The open face of a greased cam box on a tool carousel must be closed against chips and fingers, on 300 machines a year. With the carousel axis as origin and the box's flat rim as z = 0, z pointing into the box, the opening lies within x ±95 and y −90 to 113 mm, and the rim has M5 threads at (±99, −72) and (±65, 119). A turning disc enters the box on the axis, 140 mm across, with a 148 mm rim whose face is at z = −2.9; an M12 sensor is to be held at (−105.2, 76.4), and a 30 mm wide plate on the machine's head passes at x = 0, everywhere beyond y = −110.

Everything to be covered or held lies in one plane, so a flat blank does the job. It is laser cut from 1.9 mm DC01 sheet, deburred and powder coated, which needs no tooling.

The thickness comes from the disc. Its rim face is 2.9 mm from the box, so 1.9 mm of sheet leaves a 1 mm gap. The 142 mm bore leaves another 1 mm around the 140 mm part. Together they make a labyrinth that keeps chips out without rubbing.

The outline is 276 x 275 mm and overlaps the opening on all sides. Its lower edge, at y = −137.5, would block the head's plate, so a notch 35 mm wide runs in to y = −105. That leaves 2.5 mm at each side and 5 mm at the end.

Four 5.5 mm holes take the M5 screws. A 12.5 mm hole takes the sensor, clamped by a nut on each face.

The model, in build123d:

```python
"""Guard. x and y are the brief's; z starts at the outer face, so the face that lies on the box's rim is at z = 1.9."""

from math import cos, radians, sin
from build123d import *

POCKETS = 10
PIVOT_R = 130
BOX_FRONT = 125
BOSS_X = 99
GUARD_HOLES = [(-BOSS_X, -72), (BOSS_X, -72), (-65, BOX_FRONT - 6), (65, BOX_FRONT - 6)]
GUARD_W, GUARD_L, NOTCH_W, NOTCH_Y, GUARD_BORE = 276, 275, 35, -105, 142
SHEET = 1.9  # 14 gauge


def ring_of(radius, count, start=0, centre=(0, 0)):
    return [(centre[0] + radius * cos(a := radians(start + 360 * k / count)), centre[1] + radius * sin(a)) for k in range(count)]


HOME = ring_of(PIVOT_R, POCKETS)[4]
BELOW = (Align.CENTER, Align.CENTER, Align.MAX)


def patch(x0, x1, y0, y1, z=0, r=0):
    """A level rectangle by its edges, with corners of radius r."""
    with BuildSketch(Plane.XY.offset(z)) as sketch:
        with Locations(((x0 + x1) / 2, (y0 + y1) / 2)):
            RectangleRounded(x1 - x0, y1 - y0, r) if r else Rectangle(x1 - x0, y1 - y0)
    return sketch.sketch.face()


def drill(place, spots, d, depth):
    """Holes in the piece being built, down the z of place."""
    with Locations(*[place * Pos(*spot) for spot in spots]):
        Cylinder(d / 2, depth, align=BELOW, mode=Mode.SUBTRACT)


with BuildPart() as guard:
    with BuildSketch() as plate:
        Rectangle(GUARD_W, GUARD_L)
        fillet(plate.vertices().group_by(Axis.Y)[-1], 40)
        fillet(plate.vertices().group_by(Axis.Y)[0], 5)
        add(patch(-NOTCH_W / 2, NOTCH_W / 2, -GUARD_L, NOTCH_Y, 0, 1), mode=Mode.SUBTRACT)  # lets the head's cam plate pass
        Circle(GUARD_BORE / 2, mode=Mode.SUBTRACT)
    extrude(amount=SHEET)
    drill(Pos(0, 0, SHEET), GUARD_HOLES, 5.5, SHEET)
    drill(Pos(0, 0, SHEET), [HOME], 12.5, SHEET)

result = guard.part
```
